- Covers one sheet edge of the lifting handle on an antistatic circuit-board rack, where the fingers pull.
- Handle: a bridge of 1.2 mm steel, 44.2 mm wide, both long sides turned down round a 3 mm outer radius. Each lip is 95 mm long and ends 7.7 mm below the bridge's top face. The window beside it is 98 mm long.
- Racks are stacked, so nothing may stand more than 2.8 mm above the top face.
- A shaft can pass under the handle, its surface 14.7 mm below the top face. Fingers must still fit between.
- Lifting takes 255 N, so about 128 N per lip, over a hand about 85 mm wide.
- The lip points down; the strip must stay on when the hand lets go.
- It must not hold static charge. Boards nearby reach 80 °C.
- 40,000 a year: each rack has two such bridges.

Fingers need a rounded edge that cannot drop off a lip pointing down. The section is constant, so the strip is extruded in conductive polypropylene and cut to the lip's 95 mm. The plastic is flexible enough to spring on and does not hold charge.

A 6.5 mm bead covers the sheet edge. On bare 1.2 mm sheet the fingers would feel 128 / (85 x 1.2) = 1.3 MPa; the bead can spread that over several times the width. Its slit is 0.9 mm wide, so it nips the 1.2 mm lip.

The nip alone would have to resist every downward tug. A tail therefore follows the lip's outer face, turns the bend and lies 3.1 mm onto the flat top, where it hooks the strip up.

Bead and tail share one 1.4 mm wall, which suits extrusion. On top, that leaves 1.4 mm of the 2.8 mm allowed. Below, the bead ends about 5 mm short of the shaft. A finger is 15 to 20 mm thick, so with the shaft under the handle it does not fit: the strip misses that need by at least 10 mm. A thinner bead can't mend this, as even the bare lip leaves only 14.7 - 7.7 = 7 mm. Nor can a higher bridge: all 2.8 mm of the stacking room would make that 9.8 mm. No cure lies within the brief.

To keep fingers out of the gap, the top plate's designer is asked for a label of antistatic film, 30 x 90 mm, on the flat between the two strips' tails, which are 32 mm apart: "Set for boards under 180 mm: do not lift here, hold under the base." The shaft moves with the wall that is set to the boards, and at 180 mm it is 64 mm from the handle's middle. It has to be at least 60 mm away: 24 to the bead's side, 20 for a finger and 16 for the shaft and the frame beside it. These 60 mm have to be tried by hand.

The label doesn't meet the need. The rack takes boards 50 to 250 mm wide, and for 130 of those 200 mm its handle is barred. The lead engineer has to choose: accept that, or have the shaft or the handle moved.

CAD program (CadQuery, mm):

```python
"""Grip strip, drawn upside down: +Y points down, the bridge's top face is at y = -6.2 and its middle at x = 0."""

from math import sqrt
import cadquery as cq

SHEET = 1.2
RIM = 9
BEND_R = 1.5 * SHEET  # for structural sheet, which the handle needs under a full rack
DISH_H = 5
LIP_X = 21.5
LIP_TOP = 1.5
LIP_L = 95
GRIP_D, GRIP_WALL, GRIP_SLIT, GRIP_TAIL = 6.5, 1.4, 0.9, 16


def grip_strip():
    """A slit bead springs over the lip's edge, and a tail hooks round the handle's outer face, so it can't drop off."""
    face, floor, bore = LIP_X + SHEET / 2, DISH_H + SHEET, GRIP_D / 2 - GRIP_WALL
    bend = BEND_R + SHEET
    tail = (
        cq.Workplane("XY")
        .moveTo(GRIP_TAIL, -floor)
        .lineTo(face - bend, -floor)
        .tangentArcPoint((face, bend - floor), relative=False)
        .lineTo(face, LIP_TOP)
        .lineTo(face + GRIP_WALL, LIP_TOP)
        .lineTo(face + GRIP_WALL, bend - floor)
        .tangentArcPoint((face - bend, -floor - GRIP_WALL), relative=False)
        .lineTo(GRIP_TAIL, -floor - GRIP_WALL)
        .close()
        .extrude(LIP_L / 2, both=True)
    )
    slit = (
        cq.Workplane("XY")
        .center(face - GRIP_SLIT / 2, -RIM / 2)
        .rect(GRIP_SLIT, RIM)
        .extrude(LIP_L / 2, both=True)
    )
    return (
        cq.Workplane("XY")
        .center(face - SHEET, LIP_TOP - sqrt(bore ** 2 - SHEET ** 2))
        .circle(GRIP_D / 2)
        .circle(bore)
        .extrude(LIP_L / 2, both=True)
        .cut(slit)
        .union(tail)
    )


result = grip_strip()
```
